Two of these forks face each other across a bought cardan cross to make the universal joint at the foot of a motion platform's leg. The cross has 22 mm needle cups that measure 62 mm over their ends, and snap rings that bear on the forks' inner faces, 40 mm apart; the joint leans up to 52 degrees about one pin and 31 degrees about the other. Behind, the fork sits on a flat face with a 32 mm centring bore, four M6 screws on a 48 mm square and a 5 mm dowel hole 25 mm from the centre, in line with the pin. It takes 4,050 N of push or pull in service and 11 kN either way when the leg hits a buffer; 360 a year.

The cross fixes the ears: 62 mm outside so the cups end flush, 40 mm inside for the snap rings, with eyes bored to 22 mm for a light press fit. They are 36 mm wide. Because the joint leans so far, the ears' inner edges have 6 mm bevels, which let the two forks pass.

The flange must stay clear of the other fork's ears. Their end corners swing at √(31² + 18²) = 35.8 mm from the centre, so I put the 8 mm flange's inner face at 38 mm and its seat at 46 mm.

In pull, the metal beside each eye, less the bevels, is 118 mm²: 5,500 / 118 = 47 MPa. That holds for the fork on the leg, which lies in line with the load. The fixed fork takes the load aslant. At full lean 11,000 × sin 31° = 5,670 N runs along its pin into one ear, 38 mm from the root, where the bevelled section has 587 mm³: 5,670 × 38 / 587 = 367 MPa. Across the pin each ear takes half of 11,000 × cos 31° × sin 52°, which adds 3,715 × 38 / 2,790 = 51 MPa. That makes 418 MPa, and C45 yields at about 305 MPa, so a fork of C45 would bend when the leg hits a buffer. Before it is made, the steel must change to 42CrMo4, quenched and tempered to a yield of at least 650 MPa; the shape can stay. It holds the press fit as well, and I mill it in that state and blacken it. A 2 mm high pilot of 31.96 mm centres it. The dowel is pressed into a blind hole, so it can't work through.

CAD program (build123d, mm):

```python
"""Yoke."""

from math import radians, tan
from build123d import *

FIT = 0.04
LEAD = 0.5
CLEAR = {3: 3.4, 4: 4.5, 5: 5.5, 6: 6.6, 10: 11}
YOKE_H, FLANGE, FLANGE_T, FLANGE_R, FLANGE_BOLTS = 46, 62, 8, 5, 48
EAR_W, EAR_GAP, EAR_BEVEL = 36, 40, 6  # the bevels let the ears pass each other at every mix of strokes, also with the buffers squeezed
PILOT_D = 32
PILOT_H = 2
YOKE_BORE = 26
DOWEL_D = 5
DOWEL_X = 25
DOWEL_SUNK = 8
CUP_D = 22
ON_Z = (Align.CENTER, Align.CENTER, Align.MIN)


def square(pitch, x=0):
    return [(x + i * pitch / 2, j * pitch / 2) for i, j in ((1, 1), (-1, 1), (-1, -1), (1, -1))]


def boss(d, z0, z1, mode=Mode.ADD):
    with Locations((0, 0, z0)):
        Cylinder(d / 2, z1 - z0, align=ON_Z, mode=mode)


def bore(d, z0, z1):
    boss(d, z0, z1, Mode.SUBTRACT)


def drilled(d, depth):
    """A blind hole down from z = 0, with the point of a 140 degree drill."""
    bore(d, -depth, 0)
    point = d / 2 / tan(radians(70))
    with Locations((0, 0, -depth - point)):
        Cone(0, d / 2, point, align=ON_Z, mode=Mode.SUBTRACT)


def lead_in(part, *rims, size=LEAD):
    """Chamfers the round edges about z, each given as diameter and height."""
    rounds = [e for e in part.edges().filter_by(GeomType.CIRCLE) if abs(e.arc_center.X) + abs(e.arc_center.Y) < 0.01]
    chamfer([e for e in rounds if any(abs(2 * e.radius - d) + abs(e.arc_center.Z - z) < 0.01 for d, z in rims)], size)


def mouth(d, size=LEAD):
    """The lead-in of a bore that goes down from z = 0."""
    with Locations((0, 0, -size)):
        Cone(d / 2, d / 2 + size, size, align=ON_Z, mode=Mode.SUBTRACT)


def ear_plan(side):
    """An ear as seen along the yoke's axis, anticlockwise, with its inner edges bevelled."""
    inner, outer, half = EAR_GAP / 2, FLANGE / 2, EAR_W / 2
    edge = [(outer, half), (inner + EAR_BEVEL, half), (inner, half - EAR_BEVEL)]
    return [(side * x, side * y) for x, y in edge + [(x, -y) for x, y in edge[::-1]]]


hole = CLEAR[6]

with BuildPart() as part:
    with BuildSketch(Plane.YZ):
        Circle(EAR_W / 2)
        Rectangle(EAR_W, YOKE_H - FLANGE_T, align=(Align.CENTER, Align.MIN))
        Circle(CUP_D / 2, mode=Mode.SUBTRACT)
    extrude(amount=FLANGE / 2, both=True)
    with BuildSketch():
        Rectangle(FLANGE, EAR_W)
        for side in (1, -1):
            Polygon(*ear_plan(side), align=None, mode=Mode.SUBTRACT)
    extrude(amount=YOKE_H, both=True, mode=Mode.SUBTRACT)
    with Locations(*[Rot(Y=turn) * Pos(0, 0, FLANGE / 2) for turn in (90, -90)]):
        mouth(CUP_D)
    with BuildSketch(Plane.XY.offset(YOKE_H)):
        RectangleRounded(FLANGE, FLANGE, FLANGE_R)
    extrude(amount=-FLANGE_T)
    boss(PILOT_D - FIT, YOKE_H, YOKE_H + PILOT_H)
    lead_in(part, (PILOT_D - FIT, YOKE_H + PILOT_H))
    bore(YOKE_BORE, YOKE_H - FLANGE_T, YOKE_H + PILOT_H)
    with Locations(*square(FLANGE_BOLTS)):
        bore(hole, YOKE_H - FLANGE_T, YOKE_H)
    with Locations((DOWEL_X, 0, YOKE_H)):  # blind, so that the dowel is captive
        drilled(DOWEL_D - 0.2, DOWEL_SUNK + 1)
        bore(DOWEL_D, -DOWEL_SUNK, 0)

result = part.part
```
